- Holds a prosthetic forearm on the wearer's limb, without straps.
- Datum: centre of the hand-side face of the forearm shell's bulkhead; distances run toward the elbow.
- Limb: ends at 4.5 mm; 72 mm across the condyles at 85 mm; 62 mm across at 111 mm.
- Bulkhead: bore 46.2 mm, 6 mm deep.
- The shell has four inner pads for M4 screws in 6 mm sleeve nuts with 12 mm heads. Two are at 55.5 mm (23.6 mm thumbward, 29.5 mm front and back, facing 47° off sideways), two at 73 mm (19.9 mm the other way, 32.4 mm, 52°).
- Two electrodes, 18 x 27 x 10 mm, in 2 mm rubber holders: skin faces 25.5 mm front and back of the axis, at 35 mm.
- Loads: 152 N across the arm, 291 mm handward of the datum; 500 N along it.
- Sweat, and skin contact all day.
- 500 a year, each to its wearer's shape.

Every limb differs, so the socket is printed in PA12 without tooling, then tumbled and polished for the skin. The wall is 2.5 mm.

Two ears reach past the condyles and close on the 62 mm width, and the arm hangs by these. All round the brim runs a roll of 3.5 mm radius, so no edge cuts into the limb.

A 46 mm spigot on the dome fits the bulkhead. The side load acts 355 mm from the middle of the screws, and the spigot 61 mm from it, so the spigot takes 152 × 355 / 61 = 885 N. On 46 × 5.2 mm that is 3.7 MPa. It is a ring with a 3 mm wall, not a solid plug. Each screw takes about 185 N, or a quarter of the 500 N push, on a boss that spreads into the wall. The nut heads sink into conical seats, to keep them away from the skin. At 55.5 mm they lie under the inner face. At 73 mm the wall leans outward toward the elbow, and in equal seats the 1.5 mm heads would stand up to 0.7 mm proud of it, against the skin. So these two seats are 1 mm deeper, and their heads too lie under the inner face. That leaves 1.7 mm of boss under each head, and 185 N on 6 × 1.7 mm is 18 MPa, which PA12 bears. The shell's designer is asked to have the sleeves of these two nuts cut from 5 to 4 mm: at 5 mm they would stand 0.5 mm out of the shell's holes, and keep the screws from clamping.

The electrode windows have raised frames for the rubber holders to grip, and squeeze their 2 mm walls to 1.6 mm.

The model, in CadQuery:

```python
"""Inner socket. The brief's datum lies at (7.5, 0, -171); x runs toward the thumb, y to the back, and z toward the hand."""

import math
import cadquery as cq

FOREARM_L = 295
SOCKET = [(-316, -26, 43, -40, 40, 2.1), (-282, -26, 43, -33.5, 33.5, 2.1), (-270, -26.5, 43.5, -36.5, 36.5, 2.1), (-256, -26.5, 43.5, -38.5, 38.5, 2.1),
          (-238, -26.5, 43, -36, 36, 2.1), (-220, -26.5, 42.5, -30.5, 30.5, 2.3), (-202, -26, 41, -29, 29, 2.4), (-173, -25, 39.5, -28, 28, 2.4)]
FOREARM_WALL, ELBOW_X, SOCKET_DOME = 2.5, 7.5, 16
ROLL_R, ROLL_PROUD = 3.5, 1  # the socket's rolled brim, and how far it stands in from the wall
EAR_END = ROLL_R + 0.1 - FOREARM_L
SOCKET_BRIM = [(-45, -258, 0), (-19, -261, 8), (-11, EAR_END, 14), (26, EAR_END, 14), (37, -237, 8), (60, -234, 0)]
SPIGOT_D = 46
SPIGOT_Z = -171
SOCKET_SCREWS = [cq.Location((x, side * y, z)) * cq.Location((0, 0, 0), (0, 0, 1), side * angle) * cq.Location((0, 0, 0), (0, 1, 0), 90)
                 for x, y, z, angle in ((33, 31.5, -226.5, 47), (-14.1, 34.6, -244, 128)) for side in (1, -1)]
SOCKET_BOSS, SOCKET_GRIPS = 2.8, (5.5, 5.5, 4.5, 4.5)  # under a screw's head: the socket's face, and each nut's seat, deeper in the wall where this leans outward
SLEEVE_NUT_D = 6
SLEEVE_NUT_HEAD = (12, 1.5)
ELECTRODE, ELECTRODE_R, ELECTRODE_Z, ELECTRODE_FACE = (18, 27, 10), 2, -206, 25.5  # 27 x 18 x 10 myoelectrode
HOLDER_WALL, HOLDER_SQUEEZE, HOLDER_Z = 2, 0.4, (2, 6)  # its rubber holder
ELECTRODES = [cq.Plane((ELBOW_X, s * ELECTRODE_FACE, ELECTRODE_Z), (-s, 0, 0), (0, s, 0)) for s in (1, -1)]


def section(x, y0, y1, z0, z1, n):
    """The outline across the forearm at height x; y runs toward the thumb and z to the back. n: 2 an ellipse, 3 full, 6 nearly square."""
    y, half, mid, edges = (y0 + y1) / 2, (y1 - y0) / 2, (z0 + z1) / 2, []
    for high in (z1 - mid, z0 - mid):
        turns = [k * math.pi / 400 for k in range(401)]
        rise = [abs(math.sin(t)) ** (2 / n) if 0 < k < 400 else 0 for k, t in enumerate(turns)]
        fine = [(y + half * math.copysign(abs(math.cos(t)) ** (2 / n), math.cos(t)), mid + high * r) for t, r in zip(turns, rise)]
        run = [0]
        for a, b in zip(fine, fine[1:]):
            run.append(run[-1] + math.dist(a, b))
        points = [cq.Vector(*fine[0], x)]
        for s in (run[-1] * k / 12 for k in range(1, 12)):
            i = sum(length <= s for length in run) - 1
            points.append(cq.Vector(*(a + (b - a) * (s - run[i]) / (run[i + 1] - run[i]) for a, b in zip(fine[i], fine[i + 1])), x))
        ways = [cq.Vector(0, sign * high, 0).normalized() * (run[-1] / 12) for sign in (1, -1)]
        edges.append(cq.Edge.makeSpline([*points, cq.Vector(*fine[-1], x)], tangents=ways, parameters=list(range(13)), scale=False))
    return cq.Wire.assembleEdges(edges)


def even(rows, count):
    """Rows at even steps, on curves that pass through the given ones and never overshoot them."""
    steps = [math.hypot(b[0] - a[0], max(abs(v - u) for u, v in zip(a[1:5], b[1:5]))) for a, b in zip(rows, rows[1:])]
    rates = [[(v - u) / h for u, v in zip(a, b)] for a, b, h in zip(rows, rows[1:], steps)]
    slopes = [rates[0], *([2 * p * q / (p + q) if p * q > 0 else 0 for p, q in zip(a, b)] for a, b in zip(rates, rates[1:])), rates[-1]]
    out = []
    for i in range(count):
        s, k = i * sum(steps) / (count - 1), 0
        while k < len(steps) - 1 and s > steps[k]:
            s, k = s - steps[k], k + 1
        t, h = s / steps[k], steps[k]
        out.append([(1 + 2 * t) * (1 - t) ** 2 * a + t * (1 - t) ** 2 * h * p + t * t * (3 - 2 * t) * b + t * t * (t - 1) * h * q
                    for a, b, p, q in zip(rows[k], rows[k + 1], slopes[k], slopes[k + 1])])
    return out


def inside(rows, wall, past=1):
    """The rows of the room within a wall; it runs out past both ends."""
    near = list(zip([rows[0], *rows], [*rows[1:], rows[-1]]))
    out = [[r[0], *(r[i] + wall * math.hypot(1, (b[i] - a[i]) / (b[0] - a[0])) * (1 if i % 2 else -1) for i in range(1, 5)), *r[5:]] for r, (a, b) in zip(rows, near)]
    out[0][0] -= past
    out[-1][0] += past
    return out


def domed(rows, depth):
    """Closes the last row by a dome of that depth."""
    x, y0, y1, z0, z1, n = rows[-1]
    cap = []
    for f in (1, 0.97, 0.9, 0.8, 0.65, 0.5, 0.3, 0.12):
        short = depth * (1 - math.sqrt(1 - f * f))
        y, z = (y0 + y1) / 2, (z0 + z1) / 2
        cap.append((x - short, y - f * (y1 - y0) / 2, y + f * (y1 - y0) / 2, z - f * (z1 - z0) / 2, z + f * (z1 - z0) / 2, n))
    return [*rows[:-1], *cap]


def body(rows, count=20):
    """A smooth solid through rows."""
    return cq.Solid.makeLoft([section(*r) for r in even(rows, count)])


def below(brim):
    corners = [(-45, -320), (60, -320), *((x, z) for x, z, _ in brim[::-1])]
    room = cq.Workplane("XZ", origin=(0, 50, 0)).polyline(corners).close().extrude(100)
    for x, z, r in brim[1:-1]:
        room = room.edges(cq.NearestToPointSelector((x, 0, z))).fillet(r)
    return room


def electrode_outline(grown=0):
    wide, long, _ = ELECTRODE
    return cq.Sketch().rect(wide + 2 * grown, long + 2 * grown).vertices().fillet(ELECTRODE_R + grown)


def socket_skin(wall=0):
    rows = inside(SOCKET, wall, bool(wall))
    rows[-1][0] = SOCKET[-1][0] - wall
    return body(domed(rows, SOCKET_DOME - wall), count=26)


def brim_roll(steps=20):
    """A round bead, rolled outward all along the brim. It is swept from ear to ear, once on the thumb's side and once on the other."""
    room = cq.Workplane(obj=socket_skin(FOREARM_WALL)).cut(below(SOCKET_BRIM))
    flank = room.faces(">Y").val()
    edge = cq.Wire.assembleEdges([e for e in flank.Edges() if e.Center().y > 1 and e.Center().z < SOCKET_BRIM[-1][1]])
    half = []
    for k in range(steps):
        at = edge.positionAt((k + 0.5) / steps)
        normal = flank.normalAt(at)
        half.append(at + cq.Vector(normal.x, normal.y, 0).normalized() * (ROLL_R - ROLL_PROUD))
    path = cq.Edge.makeSpline([*half[steps // 2:], *(cq.Vector(at.x, -at.y, at.z) for at in half[::-1]), *half[:steps // 2]], periodic=True)
    beads = []
    for u, side in ((0, 1), (0.5, -1)):
        along = path.tangentAt(u)
        across = along.cross(cq.Vector(0, side, 0)).cross(along)
        ring = cq.Workplane(cq.Plane(path.positionAt(u), across, along)).circle(ROLL_R).val()
        beads.append(cq.Solid.sweep(ring, [], path.trim(path.paramAt(u), path.paramAt(u + 0.5))))
    front, back = beads
    return front.fuse(back, glue=True)


spigot = (
    cq.Workplane(origin=(ELBOW_X, 0, SPIGOT_Z - SOCKET_DOME))
    .circle(SPIGOT_D / 2)
    .extrude(SOCKET_DOME)
    .edges(">Z")
    .chamfer(0.8)
    .faces(">Z")
    .workplane()
    .hole(SPIGOT_D - 6)
)
p = cq.Workplane(obj=socket_skin()).union(spigot)
for e in ELECTRODES:  # frames round the windows
    p = p.union(cq.Workplane(e).workplane(offset=1).placeSketch(electrode_outline(HOLDER_WALL + 2)).extrude(HOLDER_Z[1] - 1))
for s in SOCKET_SCREWS:
    p = p.union(cq.Workplane(obj=cq.Solid.makeCone(18, 6.5, 15, cq.Vector(0, 0, -SOCKET_BOSS - 15)).moved(s)))
p = p.cut(cq.Workplane(obj=socket_skin(FOREARM_WALL)))
p = p.cut(below(SOCKET_BRIM))
p = p.union(cq.Workplane(obj=brim_roll()))
for e in ELECTRODES:
    p = p.cut(cq.Workplane(e).workplane(offset=-10).placeSketch(electrode_outline(HOLDER_WALL - HOLDER_SQUEEZE)).extrude(20))
for s, grip in zip(SOCKET_SCREWS, SOCKET_GRIPS):  # the nuts' holes, and the conical seats of their heads
    hole = cq.Solid.makeCylinder(SLEEVE_NUT_D / 2 + 0.1, 10, cq.Vector(0, 0, -grip - 5))
    seat = cq.Solid.makeCone(SLEEVE_NUT_HEAD[0] / 2 + 4, SLEEVE_NUT_HEAD[0] / 2 + 0.2, 11, cq.Vector(0, 0, -grip - 11))
    p = p.cut(cq.Workplane(obj=hole.moved(s))).cut(cq.Workplane(obj=seat.moved(s)))

result = p
```
